- The top bar of a blue status light on each flank of a robot, to be read from across a yard. 200 a year.
- It lies on a flat, nearly upright plastic face. Datum: the centre of a 10 mm hole in that face, with a small LED behind it.
- Two more bars below complete a stack that narrows downward. The next has its centre 25 mm lower and is 17 mm high, 104 mm wide at its top and 80 at its bottom.
- It must keep rain out of the hole.
- Sun, washing and the odd brush of a sleeve; no other load.

The stack's look sets most of this part. I keep the next bar's height of 17 mm, which leaves an 8 mm gap between them, and its side slope of 12 mm over that height. A width of 148 mm at the top and 124 at the bottom carries the taper upward.

That height also covers the hole with 3.5 mm above and below, enough for a closed ring of adhesive, so no screw or gasket is needed.

Blue acrylic is coloured right through and stands sun well. It is laser-cut from 2 mm sheet, which leaves a clear edge without polishing. Corners of 1.5 mm radius keep the bar from chipping or catching a cloth.

The part in FreeCAD (millimetres):

```python
"""Upper lens."""

import FreeCAD as App
import Part
from FreeCAD import Vector

LAMP_BARS, LENS_T = [(346, 74, 62), (321, 52, 40), (296, 27, 15)], 2  # height, half widths above and below
LAMP_BAR_H = 17


def mirrored(half):
    """A closed outline from the points of its right half."""
    return [*half, *[(-u, v) for u, v in half[::-1]]]


def lamp_lens(bar):
    _, above, below = LAMP_BARS[bar]
    outline = [Vector(u, v, 0) for u, v in mirrored([(below, -LAMP_BAR_H / 2), (above, LAMP_BAR_H / 2)])]
    lens = Part.Face(Part.makePolygon(outline + outline[:1])).extrude(Vector(0, 0, LENS_T))
    corners = [e for e in lens.Edges if abs(e.CenterOfMass.z - LENS_T / 2) < 1e-4]
    return lens.makeFillet(1.5, corners)


result = lamp_lens(0)
Part.show(result)
```
